Grippers bolt to this flange at the end of a robot arm. It carries 16 kg and up to 70 N m of bending.

Outer face: ISO 9409-1-50-4-M6, with pilot Ø63 h8, recess Ø31.5 H7, four M6 on Ø50 at 45° and a 6 H7 pin hole on Ø50 at 180°. It may stand at most 15 mm from the joint with the sleeve behind, which is the datum.

Sleeve: Ø79 outside, bore Ø61 with a 1.4 mm chamfer that seats an O-ring; eight M3 threads on Ø68 from 22.5°; a Ø3 dowel 3 mm proud at radius 35.5, at 180°. Inside the sleeve, two Ø12 buttons at 90° and 270° are centred 8.5 mm from the joint and reach in to radius 25. A Ø14 socket at 315° is centred 10 mm from it and reaches in to radius 26.

IP54, shop floor. 1,000 a year.

The ISO face fixes the front; the work is in the back. The flange is turned from both sides in 6061-T6, then milled and tumbled. Its face stands 12 mm from the joint.

A register of Ø60.96 centres it in the sleeve. It is 4 mm long because the O-ring's chamfer and its own lead-in take 1.9 mm, which leaves 2.1 mm engaged. At that length it would strike the buttons and the socket, so three notches, 10 wide and 2 deep, clear them by 0.5 mm or more. The dowel sits in a radial slot and only sets the angle.

Eight M3 screws hold it. At 70 N m the most loaded takes 70,000 / (8 × 34 / 2) = 515 N. Their heads lie below the step round the pilot. The counterbores nick the Ø63 pilot by 0.5 mm, which leaves most of its circumference to centre the gripper. The M6 holes are blind and the recess has a 4 mm floor, so the front stays sealed.

The part in OpenSCAD (millimetres):

```openscad
// Tool flange. The joint with the sleeve lies at z = -34 and the outer face at z = -46, facing -z; angles run anticlockwise as seen from the sleeve.

$fn = 96;
eps = 0.01;

TOOL_LENGTH = 46;
PLAY = 0.04;
SLIDING = 0.02;  // the dowel in its slot, on width
LEAD = 0.5;  // lead-in chamfer
EDGE = 0.3;  // broken edge
CLEAR = 3.4;  // M3
COUNTERBORE = 6;  // M3

TOOL_SPLIT = 34;
TOOL_D = 79;
TOOL_CHAMFER = 1;

// ISO 9409-1-50-4-M6
PILOT_D = 63;
PILOT_HEIGHT = 6.5;
RECESS_D = 31.5;
RECESS_DEPTH = 12;
TOOL_PIN = [6, 7];  // diameter, depth
TOOL_BOLTS = [4, 50, 45];  // count, circle diameter, angle of the first
TOOL_THREAD = [6, 8];  // diameter, depth

HEAD_BOLTS = [8, 68, 22.5];  // count, circle diameter, angle of the first
HEAD_SEAT = 36;
BUTTON_ANGLES = [90, 270];
PORT_ANGLE = 315;
TOOL_ROOM = 61;
TOOL_FLOOR = 30;

// clocks the tool flange on the sleeve
HEAD_DOWEL = [3, 6];  // diameter, length
HEAD_DOWEL_AT = [-35.5, 0];

// radial, for that dowel: the register alone centres the flange
HEAD_SLOT_LENGTH = 4;
HEAD_SLOT_WIDTH = HEAD_DOWEL[0] + SLIDING;
HEAD_SLOT_DEPTH = HEAD_DOWEL[1] / 2 + EDGE;

// in the register, under each button and the socket; it stops short of the O-ring's seat
SIDE_NOTCH_WIDTH = 10;
SIDE_NOTCH_DEPTH = 2;
SIDE_NOTCH_CENTRE = 26;

face = -TOOL_LENGTH;

// Places its children on a screw circle.
module on_circle(bolts) {
    for (k = [0 : bolts[0] - 1])
        rotate(bolts[2] + 360 * k / bolts[0])
            translate([bolts[1] / 2, 0, 0])
                children();
}

// A hole along z, from z0 up to z1.
module hole(d, z0, z1) {
    translate([0, 0, z0])
        cylinder(d = d, h = z1 - z0);
}

// A slot between two centres on the x axis.
module slot(x0, x1, width) {
    hull()
        for (x = [x0, x1])
            translate([x, 0])
                circle(d = width);
}

module tool_flange_outline() {
    step = face + PILOT_HEIGHT;
    floor_z = face + RECESS_DEPTH;
    register = (TOOL_ROOM - PLAY) / 2;
    polygon([
        [0, floor_z],
        [RECESS_D / 2, floor_z],
        [RECESS_D / 2, face + LEAD],
        [RECESS_D / 2 + LEAD, face],
        [PILOT_D / 2 - LEAD, face],
        [PILOT_D / 2, face + LEAD],
        [PILOT_D / 2, step],
        [TOOL_D / 2 - TOOL_CHAMFER, step],
        [TOOL_D / 2, step + TOOL_CHAMFER],
        [TOOL_D / 2, -TOOL_SPLIT],
        [register, -TOOL_SPLIT],
        [register, -TOOL_FLOOR - LEAD],
        [register - LEAD, -TOOL_FLOOR],
        [0, -TOOL_FLOOR]
    ]);
}

difference() {
    rotate_extrude($fn = 192)
        tool_flange_outline();

    on_circle(TOOL_BOLTS)
        hole(TOOL_THREAD[0], face - eps, face + TOOL_THREAD[1]);
    translate([-TOOL_BOLTS[1] / 2, 0, 0])
        hole(TOOL_PIN[0], face - eps, face + TOOL_PIN[1]);

    on_circle(HEAD_BOLTS) {
        hole(CLEAR, face - eps, -TOOL_SPLIT + eps);
        hole(COUNTERBORE, face - eps, -HEAD_SEAT);
    }

    translate([HEAD_DOWEL_AT[0], HEAD_DOWEL_AT[1], -TOOL_SPLIT - HEAD_SLOT_DEPTH])
        linear_extrude(HEAD_SLOT_DEPTH + eps)
            slot(-(HEAD_SLOT_LENGTH - HEAD_SLOT_WIDTH) / 2,
                 (HEAD_SLOT_LENGTH - HEAD_SLOT_WIDTH) / 2,
                 HEAD_SLOT_WIDTH);

    for (angle = concat(BUTTON_ANGLES, [PORT_ANGLE]))
        rotate(angle)
            translate([0, 0, -TOOL_FLOOR - SIDE_NOTCH_DEPTH])
                linear_extrude(SIDE_NOTCH_DEPTH + eps)
                    slot(SIDE_NOTCH_CENTRE, TOOL_ROOM - SIDE_NOTCH_CENTRE, SIDE_NOTCH_WIDTH);
}
```
